Two circuit boards in each robot sit on an as-cast, painted iron wall under box-shaped guards, and each guard's rim must be sealed to that wall against dust and splashes. Measured from the board's centre, the rim's inner sides lie at x = −48 and +76 mm and y = ±86 mm, with 10 mm corners; the rim is 6 mm wide, and posts hold it 3.6 mm off the wall. Three cable grommets in the +x side also rest on the seal, each with its body between x = 74.5 and 82.5 mm and a 3 mm lip on either side of it. The board, 84 × 160 mm, is fitted after the seal and has to pass through it; 800 seals are needed a year.

A cast wall is uneven, so the seal has to be soft and thick enough to follow it. Closed-cell foam of 5 mm is squeezed to the 3.6 mm gap, or by 28%, and lets no water through its body. The posts set the gap, so the screws can't crush it.

The frame is 10 mm wide: it reaches 2.5 mm inside the rim and 1.5 mm beyond it. On the cable side it therefore runs from x = 73.5 to 83.5 mm and carries each grommet's whole body and 1 mm of each lip. The opening is 119 × 167 mm. Its nearest sides stand 3.5 mm clear of the board, which passes without dragging the foam. Laser cutting from flat sheet needs no tool, and the plain outline has no holes.

The model, in build123d:

```python
"""Guard gasket."""

import math
from build123d import *

def polar(radius, degrees):
    return radius * math.cos(math.radians(degrees)), radius * math.sin(math.radians(degrees))


FOAM = 5
GUARD_INSIDE = (-48, 76, -86, 86, 10)
GUARD_WALL = 6


def belt(wheels, grow=0):
    """The face inside a belt laid anticlockwise round wheels (x, y, radius); a negative radius is a hollow corner."""
    wheels = [(Vector(x, y), r + grow) for x, y, r in wheels]
    spans = []
    for (a, ra), (b, rb) in zip(wheels, [*wheels[1:], wheels[0]]):
        out = Vector(*polar(1, math.degrees(math.atan2((b - a).Y, (b - a).X) - math.acos((ra - rb) / (b - a).length))))
        spans.append((a + out * ra, b + out * rb))
    return Face(Wire([edge for (p, q), (s, _) in zip(spans, [*spans[1:], spans[0]]) for edge in (Edge.make_line(p, q), Edge.make_tangent_arc(q, q - p, s))]))


def oblong(x0, x1, y0, y1, r):
    """The wheels of a rectangle with round corners."""
    return [(x0 + r, y0 + r, r), (x1 - r, y0 + r, r), (x1 - r, y1 - r, r), (x0 + r, y1 - r, r)]


def guard_outline(grow):
    return belt(oblong(*GUARD_INSIDE), grow)


with BuildPart() as sheet:
    with BuildSketch():
        add(guard_outline(GUARD_WALL + 1.5))
        add(guard_outline(-2.5), mode=Mode.SUBTRACT)
    extrude(amount=FOAM)

result = sheet.part
```
